- Two of these, laid flat together, make one finger of a parallel gripper.
- Datum: the guide link's pivot, an M3 screw. The crank's pivot, also M3, is 10 mm outward and 21 mm back from it.
- With the gripper shut, the opposite finger's jaw meets this one on a plane 5 mm inward of the datum. Small objects are held about 27 mm ahead of it.
- Thickness: the pair must fill 5 mm between the washers under the links and the back of the gripper.
- It must serve left and right fingers alike.
- Worst load: 133 N square to the jaw, when the servo stalls on one finger at full opening. Normal payload is 0.1 kg.
- 2,400 a year.

Two 2.5 mm plates fill the 5 mm and come from the same sheet. Turned over, the flat shape serves the other hand, so one laser-cut part makes every finger. It is 6061-T6, which resists dents at the jaw better than a bending alloy.

The jaw is a flat 9 mm long, from 23 to 32 mm ahead of the datum. It stops 0.1 mm short of the meeting plane, so the fingers can close without binding. Behind it the inner edge steps back 4.6 mm, so only the tip grips.

The shank is most stressed 4 mm ahead of the datum, where it is 5.8 mm wide. Blocked at its tip, the jaw bends the pair there with 133 x 28 = 3720 N mm, which gives 3720 / (5 x 5.8² / 6) = 133 MPa, about half the alloy's yield.

A strip 8 mm wide joins the two pivot holes. A third M3 hole, 27 mm ahead, takes a screw that holds the plates together at the tip. The outer corners are rounded to 4 mm.

The model, in build123d:

```python
"""Finger. One of the two plates of a finger; the origin is the guide link's pivot, the jaw faces -x."""

from build123d import *

M3_HOLE = 3.2
CLAW_T = 2.5
MODULE = 1.5
TEETH = 20
GEAR_X = MODULE * TEETH / 2
EYE_R = 4
GUIDE_X, GUIDE_Y = 5, -21
TIP = 27
JAW_FROM = 23
JAW_TO = 32
JAW_GAP = 0.2

pin, jaw = (GEAR_X - GUIDE_X, -GUIDE_Y), JAW_GAP / 2 - GUIDE_X
with BuildPart() as finger:
    with BuildSketch() as outline:
        Polygon((jaw, -JAW_TO), (4.5, -JAW_TO), (5.5, -4), (pin[0] + 3, pin[1] - 2), pin, (-0.3, 0), (-0.3, 4 - JAW_FROM), (jaw, -JAW_FROM), align=None)
        fillet([v for v in outline.vertices() if v.X > 0 and v.Y < 0], 4)
        SlotCenterPoint((pin[0] / 2, pin[1] / 2), pin, 2 * EYE_R)
        with Locations(pin, (0, 0), (0, -TIP)):
            Circle(M3_HOLE / 2, mode=Mode.SUBTRACT)
    extrude(amount=CLAW_T)

result = finger.part
```
